Seen from above, this cylinder of an engine display must lay open a sliced piston and the cooling-water space. It also holds the transfer passage that feeds charge up into the bore. It mounts on a 75 mm round neck face, the datum, with four M4 threads on a 65 mm circle at 45 degrees to the horizontal. A liner, 40.3 mm outside and 38 mm inside, runs out to 70 mm. Its key, 2.8 mm wide, 5 mm long and 1.5 mm high, is at mid-height next to the neck, on the left looking outward from the neck, and its window for the charge spans 40 to 47 mm. The neck's transfer opening is 12 mm wide and reaches 24 mm below the axis. Above the bore the neck has a blind pocket, 12 mm wide and 3 mm high, with its middle 30 mm above the axis; it continues through the flange. The piston comes out to 75 mm. Allow for 9 N at the far end when someone lifts the display by it. Quantity: 20 a year.

A horizontal slice shows piston and water space at once, but it mustn't weaken the mounting. So the cut, 1 mm above the axis, starts only behind the 7 mm flange. The flange stays a closed ring with all four screws, and it also encloses the liner's keyway, 5.5 mm long.

The piece is sintered PA12, printed with its bore upright. The barrel is 56 mm across, with the water space as a 3.25 mm wide gap between walls of 2 and 2.5 mm. It lies open at the slice from 54 to 77 mm. Nearer the neck it runs below the cut, except for an 11 mm long riser slot, and 4 mm drains let the powder out.

The transfer channel, 12 mm wide, runs under the bore and ends at 47 mm, level with the liner's window; at least 3.3 mm of wall remains beneath it. The liner stops on a shoulder at 70 mm. The chamber ends at 78, 3 mm beyond the piston.

The model, in FreeCAD:

```python
"""Left cylinder."""

import math

import FreeCAD as App
import Part
from FreeCAD import Vector

LEAD = 0.5
M4_CLEAR = 4.5
SLICE_Z = 1  # the left cylinder and piston are open above this height
FAR = 200
NECK_R = 37.5
DUCT_Z = 30
DUCT_W = 12
DUCT_H = 3
KEY_W, KEY_H, LINER_KEY_L = 3, 1.5, 5  # a key sets the liner against turning
BORE = 38
FLANGE_T, FLANGE_PCD, BARREL_D = 7, 65, 56
LINER_D = 40.5
LINER_L = 70
BLOCK_X, BLOCK_W, BLOCK_H, BLOCK_R = 42, 57, 63, 21
CHAMBER_X, HEAD_X, FIN_ROOT, FIN_TIP, HEAD_W = 78, 79, 82, 86, 61
FIN_GAPS, FIN_GAP = (5.8, 14, 22), 4
BOSS_D, BOSS_H, BOSS_HOLE_D, BOSS_HOLE_DEPTH = 11, 11, 4, 8
JACKET_D = (44.5, 51)
RISER_AT = (20, 23.8, -8)
UNION_X, UNION_Y, UNION_Z, UNION_D = 23, 14, -30.5, 10  # water inlet under the barrel
DRAIN_D, DRAIN_Z = 4, -19  # inlet and drain of the jacket's lobes, by which the powder leaves
JACKET_SIDE = [(8, -3), (8, -20), (54, -20), (54, -30), (66, -30), (66, -4.5), (77, -4.5), (77, 30), (54, 30), (54, -3)]
SIDE_RIB_X, SIDE_RIB_Z, SIDE_RIB_L, SIDE_RIB_H = 53, (-0.5, -11), 20, 7.5
PLUG_X, PLUG_Z, PLUG_D = 72, -12, 8
DUCT_SIDE = [(0, DUCT_Z + DUCT_H / 2), (0, DUCT_Z - DUCT_H / 2), (19, 23.5), (19, 26)]
TRANSFER_W, TRANSFER_R, TRANSFER_X = 12, 24, (40, 47)
SCREW_ANGLES = [45, 135, 225, 315]  # about the bore, from +y toward +z

X_AXIS = Vector(1, 0, 0)
Y_AXIS = Vector(0, 1, 0)


def ring_of(pcd, angles):
    return [(pcd / 2 * math.cos(math.radians(a)), pcd / 2 * math.sin(math.radians(a))) for a in angles]


def rod(radius, length, x=0, y=0, z=0):
    """A cylinder along +x."""
    return Part.makeCylinder(radius, length, Vector(x, y, z), X_AXIS)


def side_prism(points, half_width):
    """A side view (x, z), extruded to both sides of y = 0."""
    corners = [Vector(x, -half_width, z) for x, z in points]
    face = Part.Face(Part.makePolygon(corners + corners[:1]))
    return face.extrude(Vector(0, 2 * half_width, 0))


def rounded_block(x, length, width):
    """A block along +x, its four long edges rounded."""
    box = Part.makeBox(length, width, BLOCK_H, Vector(x, -width / 2, -BLOCK_H / 2))
    long_edges = [e for e in box.Edges if e.BoundBox.XLength > length / 2]
    return box.makeFillet(BLOCK_R, long_edges)


def duct():
    """A sloping slot through the flange, from a blind pocket in the neck; the slice takes away the rest."""
    return side_prism(DUCT_SIDE, DUCT_W / 2)


def jacket():
    """Water space: a ring round the chamber, a lobe down each flank, and a riser."""
    inner, outer = (d / 2 for d in JACKET_D)
    side = side_prism(JACKET_SIDE, BORE)

    x, y, z = RISER_AT
    r = 3.6 / 2
    s = 11 / 2 - r
    a, b = Vector(x - s, y - r, z), Vector(x + s, y - r, z)
    c, d = Vector(x + s, y + r, z), Vector(x - s, y + r, z)
    slot = Part.Wire(
        [
            Part.LineSegment(a, b).toShape(),
            Part.Arc(b, Vector(x + s + r, y, z), c).toShape(),
            Part.LineSegment(c, d).toShape(),
            Part.Arc(d, Vector(x - s - r, y, z), a).toShape(),
        ]
    )
    riser = Part.Face(slot).extrude(Vector(0, 0, 13))
    drains = [
        Part.makeCylinder(DRAIN_D / 2, BARREL_D / 2, Vector(UNION_X, y, DRAIN_Z), Vector(0, 0, -1))
        for y in (UNION_Y, -UNION_Y)
    ]
    ring = rod(outer, HEAD_X).cut(rod(inner, HEAD_X))
    return ring.common(side).fuse([riser] + drains)


def cylinder(angles):
    barrel = rod(NECK_R, FLANGE_T).fuse(rod(BARREL_D / 2, HEAD_X))
    block = rounded_block(BLOCK_X, HEAD_X - BLOCK_X, BLOCK_W)
    block = block.makeFillet(2, min(block.Faces, key=lambda f: f.CenterOfMass.x).Edges)

    gaps = [
        Part.makeBox(FIN_TIP, FAR, FIN_GAP, Vector(FIN_ROOT, -FAR / 2, side * z - FIN_GAP / 2))
        for z in FIN_GAPS
        for side in (1, -1)
    ]
    boss = rod(BOSS_D / 2, BOSS_H, HEAD_X)
    boss_hole = rod(BOSS_HOLE_D / 2, BOSS_HOLE_DEPTH, HEAD_X + BOSS_H - BOSS_HOLE_DEPTH)
    head = rounded_block(HEAD_X, FIN_TIP - HEAD_X, HEAD_W)
    head = head.makeFillet(4.5, max(head.Faces, key=lambda f: f.CenterOfMass.x).Edges)
    head = head.cut(gaps).fuse(boss).cut(boss_hole)

    ribs = []
    for z in SIDE_RIB_Z:
        corner = Vector(SIDE_RIB_X - SIDE_RIB_L / 2, -(HEAD_W + 1) / 2, z - SIDE_RIB_H / 2)
        rib = Part.makeBox(SIDE_RIB_L, HEAD_W + 1, SIDE_RIB_H, corner)
        ribs.append(rib.makeFillet(2.4, rib.Edges))
    union = Part.makeCylinder(UNION_D / 2, BARREL_D / 2, Vector(UNION_X, -UNION_Y, UNION_Z))
    union = union.makeFillet(1, min(union.Faces, key=lambda f: f.CenterOfMass.z).Edges)

    liner_key = Part.makeBox(LINER_KEY_L + LEAD, LINER_D / 2 + KEY_H, KEY_W, Vector(0, 0, -KEY_W / 2))
    bore = rod(BORE / 2, CHAMBER_X)
    bore = bore.makeFillet(4, max(bore.Faces, key=lambda f: f.CenterOfMass.x).Edges)
    bore = bore.fuse(rod(LINER_D / 2, LINER_L)).fuse(liner_key)
    transfer = Part.makeBox(TRANSFER_X[1], TRANSFER_W, TRANSFER_R, Vector(0, -TRANSFER_W / 2, -TRANSFER_R))
    plug = Part.makeCylinder(PLUG_D / 2, FAR, Vector(PLUG_X, -FAR / 2, PLUG_Z), Y_AXIS)
    screws = [rod(M4_CLEAR / 2, FLANGE_T, 0, y, z) for y, z in ring_of(FLANGE_PCD, angles)]

    body = barrel.fuse(block).fuse(head).fuse(ribs).fuse(union).removeSplitter()
    return body.cut(bore).cut(jacket()).cut(transfer).cut(plug).cut(screws)


part = cylinder(SCREW_ANGLES).cut(duct())
start = FLANGE_T

opening = Part.makeBox(FAR, FAR, FAR, Vector(start, -FAR / 2, SLICE_Z))

result = part.cut(opening).removeSplitter()
Part.show(result)
```
